- Left half of the cover over an exercise bike's drive, brake and mains parts. It meets the right half on the mid-plane.
- Datum: the floor below the crank axle, as (mm to the rear, mm up).
- Crank disc, 420 mm across, turns about (0, 285), 74 to 88 mm out from the mid-plane.
- Base rail: 80 mm wide, top at 55 up. Screw holes in its side at (-247, 42) and (113, 42).
- Tubes with rubber collars leave the top: 66 x 36 mm at (114, 513), leaning back 14 degrees; 86 x 46 mm at (-348, 414), leaning forward 20 degrees.
- Inlet panel at the rear, (277, 210), needs a window 44 mm high and 42 mm deep.
- A stabiliser screw at (205, 35) must stay reachable.
- Feet pass 120 mm out.
- The brake gives off up to 280 W. No child's finger may reach in.

A deep, curved shell with this many openings is a moulding. The material is ABS of grade V0, because a mains fault must not set it alight.

Walls are 3 mm. The flanks have 1.5 to 7 degrees of draft, so the half leaves the tool straight outward. The disc's opening is 426 mm, a gap of 3 mm all round, with a bead at its edge. The shell ends 82 mm out, well clear of the feet.

Six screw wells sink into the flank. Four reach the mid-plane and clamp the halves together. Two stop at the rail's side, 40 mm out, and hold the shell to the frame.

Air enters through nineteen slots in the underside and leaves through four near the mains parts. Those are 3.4 mm wide, too narrow for a finger. The lower ones face the floor. Their cutter is 6.3 mm wide at the mid-plane but tapers, which leaves them 4.4 to 4.9 mm wide beside the rail. The test probe for a small child's finger is 5.6 mm thick, 0.7 mm too thick to enter. Twelve slots of 7.1 to 7.6 mm would give the air the same area but let that finger in. The narrow slots still need a probe test. A hole, 19 mm wide at its outer face, admits the stabiliser's screw and its key. Left open, it would let in a finger too, so a snap-in plug for a 19 mm hole, which only a tool can remove, closes it once the screw is tight. The right half's designer is asked for the same slots, hole and plug.

The part in CadQuery (millimetres):

```python
"""Left housing."""

from math import radians, tan
import cadquery as cq

OVAL = (80, 40, 1.6, 20)  # width, height, wall, corner radius
BASE_Z = 35
RAIL = (40, 80, 2, 4)
RAIL_TOP = BASE_Z + RAIL[0] / 2
TONGUE_X = (205, 265)
AXLE_Z = 285
SEAT_LEAN = 14
SEAT_TUBE = (60, 30, 2, 3)
PIN_AT = 525
POST_X, POST_LEAN, POST_BEND, POST_BEND_TOP, POST_LEG = -482, 20, 1100, 975, 118
DISC_R = 210
WALL, HOUSING_DRAFT, SHIELD_DRAFT = 3, 3, 7
SHIELD, SHIELD_Y = [(-441, 352, 20), (-292, 45, 425), (180, 45, 238), (299, 464, 20), (-84, 618, 680)], 80
NOSE, NOSE_Y = [(-380, 368, 18), (-557, 200, 255), (-500, 25, 18), (60, 25, 100), (165, 12, 100), (240, 12, 18), (208, 230, 18)], 67
BUMP, BUMP_Y = [(200, 345, 10), (200, 75, 10), (258, 75, 10), (277, 165, 150), (277, 256, 100), (243, 347, 10)], 56
HEEL, HEEL_Y = [(190, 108, 12), (190, 46, 12), (282, 46, 12), (278, 108, 35)], 47
GILLS, GILL_ANGLE = [(-352, 188), (-384, 115)], 155
BROW, SILL = [(-170, 430, 0), (150, 430, 0), (-5, 560, 190)], (-560, 150, 58, 17)  # sill: from, to, height, slope
VENTS = [(243, 237), (247, 172)]
AIR_SLOTS = range(-475, -40, 24)  # they pass either side of the rail screw's well
WELLS, RAIL_WELLS = [(-392, 356), (-216, 448), (266, 444), (-443, 68)], [(-247, 42), (113, 42)]
PANEL_X = 277
PANEL_Z = 210
PANEL_WINDOW = (84, 44)
COLLAR_WALL = 3
O, X, Z = (0, 0, 0), (1, 0, 0), (0, 0, 1)


def outline(corners):
    face = cq.Face.makeFromWires(cq.Wire.makePolygon([cq.Vector(x, y, 0) for x, y, r in corners], close=True))
    for x, y, r in corners:
        if r:
            corner = cq.selectors.NearestToPointSelector((x, y, 0)).filter(face.Vertices())
            face = face.fillet2D(r, corner)
    return cq.Workplane().newObject([face.outerWire()]).toPending()


def pad(shape, height, draft=1, edge=0, inset=0):
    """A drafted prism on z = 0 with a rounded far edge; inset gives the room inside a wall that thick."""
    if inset:
        shape = shape.offset2D(-inset)
    prism = shape.extrude(height - inset, taper=draft)
    if edge > inset:
        prism = prism.faces(">Z").edges().fillet(edge - inset)
    return prism


def pin(d, start, end, draft=0.6):
    """A cone of diameter d at start that narrows toward end."""
    small = d - 2 * (end - start) * tan(radians(draft))
    return cq.Workplane(obj=cq.Solid.makeCone(d / 2, small / 2, end - start, cq.Vector(0, 0, start)))


def housing_body(inset):
    body = pad(outline(NOSE), NOSE_Y, HOUSING_DRAFT, 12, inset)
    for x, y in GILLS:
        gill = cq.Workplane().cylinder(400, 20 + inset).rotate(O, (0, 1, 0), 93.6)
        body = body.cut(gill.rotate(O, Z, GILL_ANGLE).translate((x, y, NOSE_Y + 20)))

    # bevel along the bottom
    low = cq.Wire.makePolygon(
        [
            cq.Vector(SILL[0], 10, 0),
            cq.Vector(SILL[0], -60, 0),
            cq.Vector(SILL[1] + 20 + inset, -60, 0),
            cq.Vector(SILL[1] + inset, 10, 0),
        ],
        close=True,
    )
    high = low.offset2D(25 * tan(radians(30)), "intersection")[0].translate(cq.Vector(0, 0, 25))
    bevel = cq.Workplane(obj=cq.Solid.makeLoft([low, high]))
    body = body.cut(bevel.rotate(O, X, SILL[3]).translate((0, SILL[2], NOSE_Y - inset)))

    return (
        body.union(pad(outline(SHIELD), SHIELD_Y, SHIELD_DRAFT, 8, inset))
        .union(pad(outline(BROW), SHIELD_Y - 0.5, 1.5, 12, inset))  # it swells the top edge over the disc
        .union(pad(outline(BUMP), BUMP_Y, 1.5, 7, inset))
        .union(pad(outline(HEEL), HEEL_Y, HOUSING_DRAFT, 6, inset))
    )


def wells():
    """Each screw well's place, and the height of its floor's underside."""
    return [(p, 0) for p in WELLS] + [(p, RAIL[1] / 2) for p in RAIL_WELLS]


def housing_form():
    height = SHIELD_Y + 1
    flare = height * tan(radians(0.6))
    arc = cq.Wire.assembleEdges(
        [cq.Edge.makeThreePointArc(cq.Vector(-200, 227, 0), cq.Vector(-286, 153, 0), cq.Vector(-394, 20, 0))]
    )
    curved = cq.Solid.makeLoft(
        [arc.offset2D(1)[0], arc.offset2D(1 + flare)[0].translate(cq.Vector(0, 0, height))]
    )
    straight = (
        cq.Workplane(origin=(240, 375, 0))
        .rect(110, 1.2)
        .workplane(offset=height)
        .rect(110 + 2 * flare, 1.2 + 2 * flare)
        .loft()
    )
    seams = cq.Workplane(obj=curved).union(straight).cut(housing_body(1))

    # bead round the disc
    bead = cq.Solid.makeCone(DISC_R + 9, DISC_R + 7, 3.5, cq.Vector(0, AXLE_Z, SHIELD_Y - 1.5))
    form = housing_body(0).cut(seams).union(cq.Workplane(obj=bead))
    for (x, y), floor in wells():
        form = form.cut(pin(9.6, floor + WALL, SHIELD_Y + 1, -0.6).translate((x, y, 0)))
    return form


def housing_moulding():
    room = housing_body(WALL)
    for (x, y), floor in wells():
        room = room.cut(pin(14.4, floor, SHIELD_Y, -0.6).translate((x, y, 0)))

    half = housing_form().cut(room)
    for (x, y), floor in wells():
        half = half.cut(cq.Workplane(origin=(x, y, floor)).circle(2.25).extrude(WALL))
    half = half.cut(pin(2 * DISC_R + 6, SHIELD_Y - WALL - 1, SHIELD_Y + 3, 2).translate((0, AXLE_Z, 0)))
    # 19 mm at the outer face, for a snap-in plug
    half = half.cut(pin(19.6, NOSE_Y - 8, NOSE_Y + 1, 2).translate((TONGUE_X[0], BASE_Z, 0)))

    # too narrow for a child's finger
    vent = pad(cq.Workplane().slot2D(52, 3.4), WALL + 2, 3)
    for x, y in VENTS:
        for dy in (-2.8, 2.8):
            half = half.cut(vent.translate((0, dy, 0)).rotate(O, Z, 65).translate((x, y, BUMP_Y - WALL - 1)))

    # openings for the base rail, the inlet panel and the two tubes
    half = half.cut(pad(cq.Workplane().rect(900, 58.6), RAIL[1] / 2).translate((-100, RAIL_TOP - 28, 0)))
    air_slot = pad(cq.Workplane().rect(6.3, 16), NOSE_Y - 13)  # at most 4.9 mm wide beside the rail, to keep fingers out
    for x in AIR_SLOTS:
        half = half.cut(air_slot.translate((x, 26, 0)))
    window = pad(cq.Workplane().rect(30, PANEL_WINDOW[1] + 1.2), PANEL_WINDOW[0] / 2, 0.6)
    half = half.cut(window.translate((PANEL_X, PANEL_Z, 0)))
    seat = pad(
        cq.Workplane().rect(SEAT_TUBE[0] + 2 * COLLAR_WALL + 1, 60),
        SEAT_TUBE[1] / 2 + COLLAR_WALL + 0.2,
    )
    half = half.cut(seat.translate((0, PIN_AT - 50, 0)).rotate(O, Z, -SEAT_LEAN).translate((0, RAIL_TOP, 0)))
    post = (
        cq.Workplane("XZ")
        .slot2D(OVAL[0] + 2 * COLLAR_WALL + 0.4, OVAL[1] + 2 * COLLAR_WALL + 0.4)
        .extrude(-70)
        .translate((-POST_BEND, -POST_LEG - 110, 0))
        .rotate(O, Z, POST_LEAN)
        .translate((POST_X + POST_BEND, POST_BEND_TOP, 0))
    )
    return half.cut(post)


result = housing_moulding()
```
